At 26,000 rpm and up to 17 mN·m stalled, a small motor has to drive a 51-tooth aluminium wheel through this pinion.

Measure from the motor's mounting face. The shaft is 1.5 mm across and ends at 2.5; over its last 1.6 mm it has a flat, 0.55 from the axis. The motor's nose stands up to 0.8. The pinion turns in a round space 6 mm across with its ceiling at 2.8.

The wheel is module 0.3, 20°, shifted -0.5, and its axis is 9 mm away. It lies at 1.1 to 2.1 and can rise by 0.2. It must turn at 9/51 of the motor's speed.

The motor reverses constantly and its shaft can't take a heavy press. 4,000 needed each year.

The ratio gives nine teeth, shifted +0.5 so that they keep thick roots. The tips are 3.54 across and the roots 2.25.

Since a heavy press is ruled out, the hole follows the flatted shaft with 0.0125 of gap all round for retaining compound. The flat carries the torque through every reversal, and the compound only holds the pinion in place. That leaves 0.36 of metal between the round of the hole and the tooth roots.

The tooth force is 12.6 N, about 140 MPa at the root over the wheel's 1 mm face, which brass C360 bears. It turns, broaches and hobs cleanly at this size. The hole is broached first and the teeth are hobbed on it, so that they run true at 26,000 rpm.

A length of 1.6 fills the flat, from 0.9 to 2.5. It clears the nose by 0.1 and still covers the wheel when it rises.

The model, in CadQuery:

```python
"""Motor pinion. Origin: on the shaft's axis at the pinion's lower end, 0.9 above the motor's mounting face."""

import math
import cadquery as cq


class Mesh:
    def __init__(self, module, pinion, wheel, width, thinning):
        self.module = module
        self.pinion, self.wheel = pinion, wheel  # teeth of each gear
        self.width = width  # the wheel's width
        self.thinning = thinning  # what comes off each tooth for backlash


MESH_1 = Mesh(0.3, 9, 51, 1, 0.015)
PRESSURE_ANGLE, SHIFT, TIP_CUT = 20, 0.5, 0.1  # in modules: pinions are shifted out and their tips shortened, wheels are shifted in
BOND_GAP = 0.05  # for retaining compound
MOTOR_PINION_L = 1.6
MOTOR_SHAFT_D = 1.5
MOTOR_FLAT = 0.55  # from the axis; drives the pinion


def polar(radius, degrees):
    return radius * math.cos(math.radians(degrees)), radius * math.sin(math.radians(degrees))


def tip_diameter(mesh, pinion):
    return mesh.module * (mesh.pinion + 2 * (1 + SHIFT - TIP_CUT) if pinion else mesh.wheel + 2 * (1 - SHIFT))


def flank(mesh, pinion, steps=4):
    """Radius and half angle of an involute tooth of the mesh's pinion or wheel, from root to tip."""
    module, alpha = mesh.module, math.radians(PRESSURE_ANGLE)
    teeth, shift = (mesh.pinion, SHIFT) if pinion else (mesh.wheel, -SHIFT)
    pitch_r = module * teeth / 2
    base_r = pitch_r * math.cos(alpha)
    root_r = pitch_r + module * (shift - 1.25)
    tip_r = tip_diameter(mesh, pinion) / 2
    at_base = (module * (math.pi / 2 + 2 * shift * math.tan(alpha)) - mesh.thinning) / (2 * pitch_r) + math.tan(alpha) - alpha
    first, last = (math.sqrt(max((r / base_r) ** 2 - 1, 0)) for r in (root_r, tip_r))
    rolls = [math.sqrt(first**2 + (last**2 - first**2) * k / steps) for k in range(steps + 1)]
    points = [(base_r * math.hypot(1, t), math.degrees(at_base - t + math.atan(t))) for t in rolls]
    return [(root_r, points[0][1]), *points[1:]]


def toothed(side, teeth):
    """A gear's outline from one flank, with a tooth on +x."""
    (root_r, root_half), (tip_r, _) = side[0], side[-1]
    outline = cq.Workplane("XY")
    for k in range(teeth):
        mid, step = 360 * k / teeth, 360 / teeth
        rising = [polar(r, mid - half) for r, half in side]
        falling = [polar(r, mid + half) for r, half in reversed(side)]
        outline = (
            outline.spline(rising)
            .threePointArc(polar(tip_r, mid), falling[0])
            .spline(falling)
            .threePointArc(polar(root_r, mid + step / 2), polar(root_r, mid + step - root_half))
        )
    return outline.close()


def pinion_outline(mesh):
    return toothed(flank(mesh, True), mesh.pinion)


def motor_pinion_hole():
    radius = (MOTOR_SHAFT_D + BOND_GAP / 2) / 2
    flat = MOTOR_FLAT + BOND_GAP / 4
    half_chord = math.sqrt(radius**2 - flat**2)
    return cq.Workplane("XY").moveTo(flat, half_chord).threePointArc((-radius, 0), (flat, -half_chord)).close()


pinion = pinion_outline(MESH_1).extrude(MOTOR_PINION_L)
pinion = pinion.cut(motor_pinion_hole().extrude(MOTOR_PINION_L))

result = pinion
```
